Inside a furnace cabinet, a horizontal partition separates the electrics below from the hot zone above, yet lets the fan's air rise. Datum is its middle, x to the right, y to the rear, in mm.

- Front and rear walls are 282 apart inside, side walls 347.
- It goes in from below, past nuts that stand 2 proud of the side walls at y = ±24.
- A stiffening rib, 30 wide and 10 deep, runs up the middle of each side wall and is to be tied to this part. A hand on the furnace's end puts 150 N × 135 mm = 20 N·m into that wall.
- A heat shield of 310 × 190 stands above on M4 posts at x = ±135, y = ±65.
- Air must rise outside the shield, under vents centred on y = ±110. The fan gives 48 m³/h in free air.
- Wires pass up at x = ±25, y = 112 and at x = -120 and -150, y = -112. Others are tied along the underside.
- 300 a year.

Air, wires and welds all need their place in one sheet, so I laser cut it from 1.5 mm DC01 and fold up a 12 mm flange at front and rear for welding to the walls.

The air slots are 32 × 7 mm and lie at y = ±112, from 96 to 128, just outside the shield's edge at 95. There are 14 in front and 10 behind, where the wires take the middle. Together they open about 5,100 mm², so even the fan's free-air flow passes at only 0.0133 / 0.0051 = 2.6 m/s.

The deck is 336 mm wide, 5.5 mm short of each side wall. A full-width sheet would catch on the nuts on its way in. A notch in each end takes the rib with 1 mm of play on each side, and a weld there lets the deck help the side wall against a hand's load.

Wires pass through 20 mm holes for rubber grommets. Thirteen pairs of small slots take cable ties, with no clips to buy.

The part in build123d (millimetres):

```python
"""Deck."""

from build123d import *

SIDES = (-1, 1)
STANDOFF = {3: 4.2, 4: 7.1}
WIDTH = 350
DEPTH = 285
SHEET = 1.5
INSIDE_W, INSIDE_D = WIDTH - 2 * SHEET, DEPTH - 2 * SHEET
PAN_H = 12  # flanges of floor and deck
DECK_W = 336
RIB_W = 30
RIB_D = 10
RIB_PLAY = 1
DECK_SLOT, DECK_PITCH, DECK_ROW_Y = (32, 7), 16, 112  # air rises through a row under each vent strip
FRONT_SLOTS, REAR_SLOTS = (40, 14), (108, 5)  # x and count of a row
SHIELD_SCREW_X = 135
SHIELD_SCREW_Y = 65
GROMMET_HOLE = 20
TIE_SLOT, TIE_PITCH = (6, 2.5), 7.5  # two slots with a bridge between them
SHIELD_HOLES = [Pos(sx * SHIELD_SCREW_X, sy * SHIELD_SCREW_Y) for sx in SIDES for sy in SIDES]
GROMMETS = [Pos(-25, DECK_ROW_Y), Pos(25, DECK_ROW_Y), Pos(-120, -DECK_ROW_Y), Pos(-150, -DECK_ROW_Y)]  # heater feed, lid, trip thermocouple, switches
ALONG_X, ALONG_Y = Rot(0, 0, 0), Rot(0, 0, 90)
DECK_TIES = {"earth": Pos(125, 86) * ALONG_X, "input": Pos(64, 22) * ALONG_Y, "drive": Pos(10, -22) * ALONG_X, "drive loop": Pos(-70, 70) * ALONG_X, "feed": Pos(-5, 85) * ALONG_X,
             "sensors": Pos(-82, -DECK_ROW_Y) * ALONG_X, "sensor loop": Pos(-130, 15) * ALONG_Y, "switches": Pos(-90, -86) * ALONG_X, "panel": Pos(-22, -58) * ALONG_Y,
             "panel loop": Pos(-22, 20) * ALONG_Y, "lamp loop": Pos(-114, 10) * ALONG_Y, "lamp": Pos(-75, -45) * ALONG_X, "alarm": Pos(25, -45) * ALONG_X}
ARM_RIBS = [Pos(s * (INSIDE_W - RIB_D) / 2, 0) * ALONG_Y for s in SIDES]


def folded(plane, t, *points):
    """The section of a sheet that is folded one way, from the corners of its outside."""
    outer = [Vector(p) for p in points]
    runs = [(b - a).normalized() for a, b in zip(outer, outer[1:])]
    inward = [runs[0].cross(runs[1]).normalized().cross(run) for run in (runs[0], *runs, runs[-1])]
    inner = [p + (a + b) * (t / (1 + a.dot(b))) for p, a, b in zip(outer, inward, inward[1:])]
    with BuildSketch(plane) as sketch:
        with BuildLine():
            FilletPolyline(*outer, radius=2 * t)
            FilletPolyline(*inner, radius=t)
            Line(outer[0], inner[0])
            Line(outer[-1], inner[-1])
        make_face()
    return sketch.sketch


def holes(places, d, reach=2 * SHEET):
    """Holes along each place's z, as far as reach to both sides."""
    with Locations(*places):
        Cylinder(d / 2, 2 * reach, mode=Mode.SUBTRACT)


def tie_bridges(places):
    """A pair of slots for a cable tie; the bundle runs along each place's x."""
    with BuildSketch() as slots:
        with Locations(*places):
            with GridLocations(0, TIE_PITCH, 1, 2):
                SlotOverall(*TIE_SLOT)
    extrude(slots.sketch, SHEET, both=True, mode=Mode.SUBTRACT)


with BuildPart() as part:
    extrude(folded(Plane.YZ, SHEET, (-INSIDE_D / 2, PAN_H), (-INSIDE_D / 2, 0), (INSIDE_D / 2, 0), (INSIDE_D / 2, PAN_H)), DECK_W / 2, both=True)
    with BuildSketch():
        with Locations((FRONT_SLOTS[0], -DECK_ROW_Y)):
            with GridLocations(DECK_PITCH, 0, FRONT_SLOTS[1], 1):
                SlotOverall(*DECK_SLOT, rotation=90)
        with Locations(*[(s * REAR_SLOTS[0], DECK_ROW_Y) for s in SIDES]):
            with GridLocations(DECK_PITCH, 0, REAR_SLOTS[1], 1):
                SlotOverall(*DECK_SLOT, rotation=90)
        with Locations(*ARM_RIBS):
            Rectangle(RIB_W + 2 * RIB_PLAY, RIB_D)
    extrude(amount=SHEET, mode=Mode.SUBTRACT)
    holes(SHIELD_HOLES, STANDOFF[4])
    holes(GROMMETS, GROMMET_HOLE)
    tie_bridges(DECK_TIES.values())

result = part.part
```
